Between the shoulder and the elbow of a robot arm runs a straight hollow link, 176 mm from face to face, with wiring inside. With the lower face as datum, the shoulder enters there with an 80 mm pilot 4.5 mm long and eight 4 mm pins at 43 mm radius (45° steps, but 255° for 270°), and the upper face must centre and clock a part with the same bore and pin holes; at both ends a clamp grips 15° flanks between radii 46 and 49.5 mm and reaches 9 mm along the link. A connector plate, 77 mm across and 3 mm thick at its rim, is bonded in 4.7 mm above the datum, and a printed stand with a 73.8 mm spigot goes into the upper end. It must bear 200 Nm of bending and 170 Nm of twist, and tilt by no more than 0.2 mrad under 26 Nm; 40 a year.

Stiffness for little weight calls for a wide, thin tube. At 86 mm across with a 3 mm wall, its second moment is 674,500 mm⁴. Under 26 Nm it tilts by 26,000 × 176 / (70,000 × 674,500) = 0.1 mrad, half of what is allowed. At 200 Nm the stress is 13 MPa, so 6061-T6 is strong enough.

It is turned in one piece from thick-walled tube, without a weld or a bonded flange in the load path. The pin holes are reamed at both ends.

The tube flares to shoulders 100 mm across, which stop 9.3 mm from each face, just clear of the clamps. Inside, the bore narrows from 80 to 74 mm toward the ends, where the flanges need material. At the lower end a 77 mm step takes the connector plate with a thin bond gap. The upper pilot has a 0.8 mm lead-in, which helps the next part on.

The model, in CadQuery:

```python
"""Upper arm."""

from math import cos, hypot, radians, sin, tan
import cadquery as cq

NECK, FLANGE_TIP, FLANGE_RISE, FLANK = 9.3, 2.5, 3.5, 15  # each flange is gauged over its flank to 0.01
FLANGE_ROOT = FLANGE_TIP + FLANGE_RISE * tan(radians(FLANK))
FACE_RELIEF = 0.2  # the faces bear only on their rims, right under the clamp
PILOT_H = 4.5
PILOT_LEAD = 0.8
PILOT_WALL = 3
RECESS = 4.7
PLAY = 0.02
INDEX_IN = 6.5
GUIDE_OUT = 5.5
LIGHT_PRESS = 0.01
UPPER_ARM_L = 176
UPPER_ARM_R = 43
FLARE = 22
LINK_WALL, SOCKET_PLATE_T = 3, 3

r = 51  # drum and elbow
pilot_r = 40
index_d = 4
index_angles = (0, 45, 90, 135, 180, 225, 255, 315)  # uneven, so that a module goes on one way only
tip_r = r - 1.5
neck_r = tip_r - FLANGE_RISE
index_r = (neck_r + pilot_r) / 2


def polar(r, angle):
    return r * cos(radians(angle)), r * sin(radians(angle))


def chamfered(outline):
    """An outline of (r, z) and (r, z, chamfer) corners, as plain points."""
    points = []
    for k, (r, z, *size) in enumerate(outline):
        if not size:
            points.append((r, z))
            continue
        for other in (outline[k - 1], outline[(k + 1) % len(outline)]):
            share = size[0] / hypot(other[0] - r, other[1] - z)
            points.append((r + (other[0] - r) * share, z + (other[1] - z) * share))
    return points


female_flange = [
    (pilot_r, FACE_RELIEF, 0.5), (neck_r - FACE_RELIEF, FACE_RELIEF), (neck_r, 0),
    (tip_r, 0, 0.3), (tip_r, FLANGE_TIP), (neck_r, FLANGE_ROOT),
]
male_flange = [
    (neck_r, UPPER_ARM_L - FLANGE_ROOT), (tip_r, UPPER_ARM_L - FLANGE_TIP), (tip_r, UPPER_ARM_L, 0.3),
    (pilot_r - PLAY, UPPER_ARM_L), (pilot_r - PLAY, UPPER_ARM_L + PILOT_H, PILOT_LEAD),
]

# A tube that flares to a female flange at one end and a male one at the other.
seat, seat_r, throat, bore = RECESS + SOCKET_PLATE_T, pilot_r - 1.5, pilot_r - PILOT_WALL, UPPER_ARM_R - LINK_WALL
outline = [
    *female_flange,
    (neck_r, NECK), (r - 1, NECK), (r - 1, NECK + 1.5), (UPPER_ARM_R, FLARE),
    (UPPER_ARM_R, UPPER_ARM_L - FLARE), (r - 1, UPPER_ARM_L - NECK - 1.5),
    (r - 1, UPPER_ARM_L - NECK), (neck_r, UPPER_ARM_L - NECK),
    *male_flange,
    (throat, UPPER_ARM_L + PILOT_H, 0.3), (throat, UPPER_ARM_L - NECK),
    (bore, UPPER_ARM_L - FLARE - 2), (bore, FLARE + 2), (throat, NECK),
    (throat, seat), (seat_r, seat), (seat_r, RECESS, 0.3), (pilot_r, RECESS),
]

index_spots = [polar(index_r, angle) for angle in index_angles]


def index_holes(d, z, depth):
    """Cylinders from the face at height z; they run up from it if depth is positive, down if negative."""
    return cq.Workplane("XY", origin=(0, 0, z)).pushPoints(index_spots).circle(d / 2).extrude(depth)


pilot_d = index_d - 0.2  # drilled 0.6 deeper than the reamed length

result = (
    cq.Workplane("XZ")
    .polyline(chamfered(outline)).close()
    .revolve(360, (0, 0), (0, 1))
    .cut(index_holes(index_d, 0, GUIDE_OUT + 0.5))
    .cut(index_holes(pilot_d, 0, GUIDE_OUT + 0.5 + 0.6))
    .cut(index_holes(index_d - LIGHT_PRESS, UPPER_ARM_L, -INDEX_IN))
    .cut(index_holes(pilot_d, UPPER_ARM_L, -(INDEX_IN + 0.6)))
)
```
